A removable sensor pod hangs on the flat 3 mm side cover of a truck, and one M6 × 12 screw comes down through the pod's 3 mm lid to hold its upper edge. Provide the part on the cover that takes this screw. The screw's axis is 12 mm out from the cover's face, and the lid's underside rests on the part. The lid's inner edge reaches the cover's face. The pod's sloping wall comes within about 26 mm of the cover beside the screw. The pod is taken off for service, so the thread will be used many times.

Three millimetres of sheet is too thin for an M6 thread that is used often, so the screw goes into a solid block. It is 19 mm square bar in S235, sawn to 22 mm and welded by one end to the cover, with a fillet down both sides and along the lower edge. The top edge gets no weld, because a bead there would hold the lid off the block.

The thread runs right through, 12 mm from the cover. The screw passes 3 mm of lid and engages about 9 mm, one and a half times its diameter. The block's flat top supports the lid round the screw. Its free end stops more than 4 mm short of the sloping wall, so the pod goes on from the side without catching.

The model, in build123d:

```python
"""Pod lug."""

from build123d import *

Z = Vector(0, 0, 1)
PLATE_19 = 19.05
POD_LUG = (54, 12, 22)


def seat(point, way):
    """A place whose z points along way."""
    return Plane(Vector(point), z_dir=Vector(way)).location


def block(x0, x1, y0, y1, z0, z1, mode=Mode.ADD):
    with Locations(((x0 + x1) / 2, (y0 + y1) / 2, (z0 + z1) / 2)):
        Box(abs(x1 - x0), abs(y1 - y0), abs(z1 - z0), mode=mode)


def boss(points, way, d, length, mode=Mode.ADD):
    with Locations(*[seat(p, way) for p in points]):
        Cylinder(d / 2, length, align=(Align.CENTER, Align.CENTER, Align.MIN), mode=mode)


def bore(points, way, d, length):
    boss(points, way, d, length, Mode.SUBTRACT)


with BuildPart() as lug:
    block(-PLATE_19 / 2, PLATE_19 / 2, 0, POD_LUG[2], -PLATE_19 / 2, PLATE_19 / 2)
    bore([(0, POD_LUG[1], -PLATE_19 / 2)], Z, 6, PLATE_19)

result = lug.part
```
